A light arm carries a thin plastic tube that rests on soft agar. It tilts on a pivot, which is the datum; x runs along the arm.

- **Rocker, below:** a 12 mm wide tongue ends at x = 63; its upper face is 2 mm below the pivot's height. M2.5 screws come from below at x = 34 and 59.
- **Tube holder:** a plastic plug with a 5.08 mm shank, pressed in from above at x = 146. Its bead must come out 4 mm below its collar.
- **Cover:** the arm leaves it through a slot 15 mm wide, 49 mm from the pivot.

The load on the agar should be about 5 g. It comes from the imbalance left by a small fixed counterweight, so every gram near the tip counts. A careless hand may press the tip with 10 N. The arm is wiped with disinfectant and seen by the user. 300 a year.

Weight far from the pivot goes straight into the load on the agar, so the arm is a thin beam, hollowed from below.

- It is 4 mm thick, as the plug asks, and tapers from 13 mm to 9 mm at the tip. In the 15 mm slot it has 1 mm on each side.
- A channel from x = 64 to 140, 3.2 mm deep, leaves a 0.8 mm top and 1.2 mm walls. It removes about 5.8 g at a mean radius of 100 mm. Left solid, the arm would press about 4 g harder.
- With 10 N at the tip, the section at x = 64 sees 10 × 82 = 820 N mm and about 92 MPa. 7075-T6 bears several times that.
- The channel starts 1 mm beyond the tongue, so both M2.5 threads lie in full metal.

It is milled from below, so the visible top shows no pocket, and black anodised against disinfectant.

CAD program (FreeCAD, mm):

```python
"""Arm."""

import math

import FreeCAD as App
import Part
from FreeCAD import Vector

ARM = 146
CHANNEL, CHANNEL_WALL, CHANNEL_DEPTH = (64, 140), 1.2, 3.2  # under the arm. With rocker, plug and counterweight, 5 N mm are left about the pivot, and the tube adds 1 to 3: about 5 g on the agar
ARM_ROOT, ARM_TAPER, ARM_W, ARM_TIP_W, ARM_T, ARM_SCREWS = 28, 50, 13, 9, 4, (34, 59)
HOLDER_SHANK = 5


def outline(points, z):
    """A face at height z through (a, b) corners; a third number rounds that corner."""
    corners = [Vector(p[0], p[1], z) for p in points]
    bends = []
    for i, corner in enumerate(corners):
        size = points[i][2] if len(points[i]) > 2 else 0
        back = (corners[i - 1] - corner).normalize()
        ahead = (corners[(i + 1) % len(corners)] - corner).normalize()
        half = back.getAngle(ahead) / 2
        setback = size / math.tan(half)
        middle = corner + (back + ahead).normalize() * (size / math.sin(half) - size)
        bends.append((size, corner + back * setback, middle, corner + ahead * setback))
    edges = []
    for i, (size, start, middle, end) in enumerate(bends):
        if size:
            edges.append(Part.Arc(start, middle, end).toShape())
        edges.append(Part.LineSegment(end, bends[(i + 1) % len(bends)][1]).toShape())
    return Part.Face(Part.Wire(edges))


def holes(top, depth, *groups):
    """Round holes down from height top; each group is (diameter, places)."""
    return [
        Part.makeCylinder(diameter / 2, depth, Vector(x, y, top - depth))
        for diameter, places in groups
        for x, y in places
    ]


tip, round_end = ARM + ARM_TIP_W / 2, ARM_TIP_W / 2 - 0.2
channel = [(x, (ARM_W - (ARM_W - ARM_TIP_W) * (x - ARM_TAPER) / (tip - ARM_TAPER)) / 2 - CHANNEL_WALL, 2.2) for x in CHANNEL]
arm = outline([(ARM_ROOT, -ARM_W / 2, 1), (ARM_TAPER, -ARM_W / 2), (tip, -ARM_TIP_W / 2, round_end), (tip, ARM_TIP_W / 2, round_end), (ARM_TAPER, ARM_W / 2), (ARM_ROOT, ARM_W / 2, 1)], -ARM_T / 2).extrude(Vector(0, 0, ARM_T))
arm = arm.cut(outline(channel + [(x, -y, r) for x, y, r in channel[::-1]], -ARM_T / 2).extrude(Vector(0, 0, CHANNEL_DEPTH)))
arm = arm.cut(holes(ARM_T / 2, ARM_T, (2.5, [(x, 0) for x in ARM_SCREWS]), (HOLDER_SHANK, [(ARM, 0)])))

result = arm
Part.show(result)
```
